A servo's gear train needs a shaft that takes torque from a wheel and passes it to the output gear. z is measured rearwards from the actuator's mounting face.

- Output gear: 31 teeth, module 0.7, 20°, shift −0.3, z 10.4 to 19.6, on centres of 15.4 mm. It must turn 13/31 as fast as this shaft.
- Wheel to be carried: a separate piece, 7.5 mm bore, 22.6 mm across, z 20 to 26.
- Bearings: needle cups for 6 mm journals, z 4 to 10 and 26.4 to 32.4, about 0.8 kN each at peak.
- Bronze thrust washers, 6.3 mm bore: the front one ends at z 10.3, the rear one starts at z 26.1.
- Torque: 4.9 N m at peak, with an allowance for the gears' losses; about 12 N m when the output hits its stop.
- Motion: ±131°, back and forth, in grease.

Yearly need: 300.

The ratio sets 13 teeth of module 0.7. A shift of +0.3 matches the gear's −0.3, so the centres stay standard, and it avoids undercut. At 4.9 N m the teeth carry about 4.9 / 0.00455 = 1,080 N, so the shaft is carburised 16MnCr5.

A wheel in one piece with it would block the hob. The shaft therefore has a 7.52 mm seat behind the pinion, just below the 7.77 mm tooth root, so the hob runs out over it. The wheel is pressed on until it meets the ends of the teeth.

Four millimetres of ground seat, 3.7 without the chamfer, press at about 240 MPa with 0.02 mm of interference. At a friction of 0.12 they hold 0.12 × 240 × π × 7.5² × 3.7 / 2 = 9,400 N mm, or about 9 N m. That covers the peak but not a stop hit, so the 2 mm next to the teeth get a straight knurl, drawn plain.

The needles run directly on the shaft, so both journals are hardened and ground to 6.004 mm. The shoulders leave 0.1 mm to each washer.

The model, in FreeCAD:

```python
"""Third pinion shaft."""

import FreeCAD as App
import Part
from FreeCAD import Vector
from math import acos, cos, degrees, pi, radians, sin, tan


class Gear:
    def __init__(self, module, teeth, shift, backlash, pressure_angle=20):
        self.module = module
        self.teeth = teeth
        self.shift = shift
        self.backlash = backlash
        self.pressure_angle = pressure_angle
        self.pitch_d = module * teeth
        self.tip_d = module * (teeth + 2 + 2 * shift)
        self.root_d = module * (teeth - 2.5 + 2 * shift)
        self.base_d = self.pitch_d * cos(radians(pressure_angle))

    def half_tooth(self, radius):
        """Half the angle that an involute tooth spans at a radius, in degrees."""
        angle, roll = radians(self.pressure_angle), acos(min(self.base_d / 2 / radius, 1))
        thickness = self.module * (pi / 2 + 2 * self.shift * tan(angle)) - self.backlash
        return degrees(thickness / self.pitch_d + tan(angle) - angle - tan(roll) + roll)


def polar(radius, angle):
    return Vector(radius * cos(radians(angle)), radius * sin(radians(angle)), 0)


LEAD_IN, EDGE_BREAK = 0.3, 0.15
PINION_4 = Gear(0.7, 13, 0.3, 0.015)
HK0606_BORE, HK0606_WIDTH = 6, 6
JOURNAL_OVER = 0.004
END_PLAY = 0.1
WASHER_T = 0.3
WALL_Z = 10
BRIDGE_Z = 26.4
WHEEL_4_Z = WALL_Z + WASHER_T + END_PLAY
# the wheel's press seat: bore, interference, where it starts and its length
HUB_3_BORE, HUB_3_TIGHT, HUB_3_Z, HUB_3_LENGTH = 7.5, 0.02, 20, 6
THIRD_START = WALL_Z - HK0606_WIDTH
THIRD_STEPS = [(HK0606_BORE + JOURNAL_OVER, WHEEL_4_Z),
               (PINION_4.tip_d, HUB_3_Z),
               (HUB_3_BORE + HUB_3_TIGHT, HUB_3_Z + HUB_3_LENGTH),
               (HK0606_BORE + JOURNAL_OVER, BRIDGE_Z + HK0606_WIDTH - 0.3)]


def corner_chamfer(rise, edge):
    """A slight step is all lead-in, a narrow shoulder stays square, and a wide one is chamfered."""
    return max(rise, 0) if rise < 0.2 else 0 if rise < 0.35 else edge


def shaft_outline(start, steps):
    """(radius, z) along a stepped shaft, with a chamfer on every outer corner that has room for one."""
    points, radii = [], [0, *(d / 2 for d, _ in steps), 0]
    for before, radius, after, (_, end) in zip(radii, radii[1:], radii[2:], steps):
        edge = min(LEAD_IN if radius > 2.6 else EDGE_BREAK, (end - start) / 3)
        front, rear = corner_chamfer(radius - before, edge), corner_chamfer(radius - after, edge)
        points += [(radius - front, start), (radius, start + front)]
        points += [(radius, end - rear), (radius - rear, end)]
        start = end
    return list(dict.fromkeys((round(r, 4), round(z, 4)) for r, z in points))


def make_shaft(start, steps):
    outline = [(0, start), *shaft_outline(start, steps), (0, steps[-1][1])]
    # drawn on -X, where there is a gap between teeth, so that the seam crosses no tooth
    points = [Vector(-r, 0, z) for r, z in outline]
    section = Part.Face(Part.makePolygon(points + points[:1]))
    return section.revolve(Vector(0, 0, 0), Vector(0, 0, 1), 360)


def gear_outline(gear, beyond=0):
    """Involute teeth, one of them on +X."""
    root, tip, pitch, half_tooth = gear.root_d / 2, gear.tip_d / 2 + beyond, 360 / gear.teeth, gear.half_tooth
    foot = max(gear.base_d / 2, root)
    radii = [foot + (tip - foot) * (k / 4) ** 1.5 for k in range(5)]
    center, axis = Vector(0, 0, 0), Vector(0, 0, 1)

    def flank(side):
        curve = Part.BSplineCurve()
        curve.interpolate([polar(r, side * half_tooth(r)) for r in radii])
        return curve.toShape()

    def foot_line(side):
        angle = side * half_tooth(foot)
        return Part.LineSegment(polar(root, angle), polar(foot, angle)).toShape()

    tooth = [
        foot_line(-1),
        flank(-1),
        Part.makeCircle(tip, center, axis, -half_tooth(tip), half_tooth(tip)),
        flank(1),
        foot_line(1),
        Part.makeCircle(root, center, axis, half_tooth(root), pitch - half_tooth(root)),
    ]
    return Part.Face(Part.Wire([edge.rotated(center, axis, k * pitch) for k in range(gear.teeth) for edge in tooth]))


def cut_teeth(shaft, gear, start, end):
    teeth = gear_outline(gear, beyond=0.02).translated(Vector(0, 0, start)).extrude(Vector(0, 0, end - start))
    gaps = Part.makeCylinder(gear.tip_d, end - start, Vector(0, 0, start)).cut(teeth)
    return shaft.cut(gaps)


pinion = PINION_4
start = WHEEL_4_Z
end = HUB_3_Z

# the wheel is a piece of its own, so that the hob can run out
shaft = make_shaft(THIRD_START, THIRD_STEPS)
result = cut_teeth(shaft, pinion, start, end)
Part.show(result)
```
